This upright carries one end of a 300 kg roll on a vehicle; it is welded onto a horizontal foot, whose top is the datum, and is stiffened on the roll's side by two ribs at ±195 mm that end 337 mm up. The core's axis lies 471 mm up, and the core loads the upright with 1.5 kN down, 60 mm in front of its face, and with 450 N outward in braking; the core's 76 mm bore must stay free. It takes M8 screws for a seat (±35 / 375 mm) and for four prongs (from ±99 / 364 and ±150 / 375, each with a second screw 28 mm on, at 96° and 44°), M5 screws for a box on the outside (±97 / 85 ± 34), and M4 screws, also outside, for a lid (-182 and 92 / 192 and 327) and two sensors (116 / 340 ± 11 and 127 / 151 ± 11, each with a 7 mm hole for its lead); plus is to the right, seen from outside. It slides between beams 620 mm apart and 36 mm high, with 25 mm kept open for fingers, and fitters need to reach the leads between the ribs from outside; 40 a year.

Above the ribs the plate stands alone. Weight and outward push partly cancel, but even added up they make only 1.5 kN × 60 + 450 N × 134 = about 150 N m there. Across some 420 of 9.5 mm plate that is 24 MPa, so strength alone would allow less. The M8 threads for the seat and prongs want the thickness, and with it no nuts are needed behind.

S235 is laser-cut, then drilled and tapped after welding, when the plate has stopped moving. At 566 wide it passes the beams with 27 a side. The crown steps up behind the prongs and dips in the middle to 56 below the core's axis, clear of the 38 radius of the bore.

A window of 250 × 163 gives a hand access to the leads. It lies between the ribs, which carry the bending past it. A narrow slit runs along its lower edge, and a 32 hole lets the leads into the box.

CAD program (FreeCAD, mm):

```python
"""Cradle plate. z counts from the floor, and the foot's top is at FOOT_TOP; y = 0 is the face toward the roll."""

import math
import FreeCAD as App
import Part
from FreeCAD import Vector

PLATE = 9.53
THICK = 12.7
SINK = 2


def four(u, v):
    return [(-u, -v), (u, -v), (u, v), (-u, v)]


def around(centres, pattern):
    return [(x + u, y + v) for x, y in centres for u, v in pattern]


def sin(angle):
    return math.sin(math.radians(angle))


def cos(angle):
    return math.cos(math.radians(angle))


BLOCK_H = 36
BED_TOP = 704
CRADLE_RAIL_Z = BED_TOP - SINK
FOOT_Z = CRADLE_RAIL_Z + BLOCK_H - SINK
FOOT_TOP = FOOT_Z + THICK
CRADLE_X = 283
SHOULDER_Z = 1005
CROWN = [(CRADLE_X, SHOULDER_Z), (243, SHOULDER_Z), (224, 1045), (208, 1110), (182, 1124), (196, 1147), (172, 1172),
         (132, 1138), (116, 1160), (104, 1197), (74, 1206)]
CROWN_V = 1163
PRONG_HOLES = (0, 28)
PRONGS = [(99, 1113, 96), (150, 1124, 44)]  # first screw, and the slope
SEAT_SCREWS = [(-35, 1124), (35, 1124)]
HATCH = (-190, 100, 919, 1098)
HATCH_SCREWS = [(x, z) for x in (HATCH[0] + 8, HATCH[1] - 8) for z in (HATCH[2] + 22, HATCH[3] - 22)]
CRADLE_EYES, CRADLE_EYE_HOLES = [(116, 1089), (127, 900)], (-11, 11)
BOX_SCREWS = around([(0, 834)], four(97, 34))
BOX_WAY = (0, 840)
Y = Vector(0, 1, 0)


def slab(corners):
    """The plate's thickness of an outline, given as (x, z, corner radius)."""
    points = [Vector(x, 0, z) for x, z, r in corners]
    count = len(points)
    edges, starts, ends = [], [], []
    arcs = []
    for i, p in enumerate(points):
        r = corners[i][2]
        if r == 0:
            starts.append(p)
            ends.append(p)
            arcs.append(None)
            continue
        a = (points[i - 1] - p).normalize()
        b = (points[(i + 1) % count] - p).normalize()
        half = a.getAngle(b) / 2
        run = r / math.tan(half)
        middle = p + (a + b).normalize() * (r / math.sin(half) - r)
        starts.append(p + a * run)
        ends.append(p + b * run)
        arcs.append(Part.Arc(starts[i], middle, ends[i]).toShape())
    for i in range(count):
        if arcs[i]:
            edges.append(arcs[i])
        edges.append(Part.LineSegment(ends[i], starts[(i + 1) % count]).toShape())
    return Part.Face(Part.Wire(edges)).extrude(Y * -PLATE)


def holes(d, at):
    return [Part.makeCylinder(d / 2, PLATE, Vector(x, -PLATE, z), Y) for x, z in at]


def window(w, h, r, at):
    """A rounded rectangle through the plate."""
    return slab([(x, z, r) for x, z in around([at], four(w / 2, h / 2))])


PRONG_PLACES = [(s * x, z, 90 + s * (slope - 90)) for s in (-1, 1) for x, z, slope in PRONGS]
PRONG_SCREWS = [(x + run * cos(slope), z + run * sin(slope)) for x, z, slope in PRONG_PLACES for run in PRONG_HOLES]


def make_cradle_plate():
    x0, x1, z0, z1 = HATCH
    slit = 10
    right = [(CRADLE_X, FOOT_TOP), *CROWN]
    outline = [*right, (0, CROWN_V), *((-x, z) for x, z in reversed(right))]
    part = slab([(x, z, 6 if z > FOOT_TOP + 1 else 0) for x, z in outline])
    part = part.cut(window(x1 - x0 - 40, z1 - z0 - 16, 5, ((x0 + x1) / 2, (z0 + z1) / 2 - 12)))
    part = part.cut(window(x1 - x0 - 8, slit, 4, ((x0 + x1) / 2 + 4, z0 - slit / 2 + 1)))
    drills = holes(8, PRONG_SCREWS + SEAT_SCREWS)
    drills += holes(5, BOX_SCREWS)
    drills += holes(4, HATCH_SCREWS + around(CRADLE_EYES, [(0, z) for z in CRADLE_EYE_HOLES]))
    drills += holes(7, CRADLE_EYES)
    drills += holes(32, [BOX_WAY])
    return part.cut(drills).removeSplitter()


result = make_cradle_plate()
Part.show(result)
```
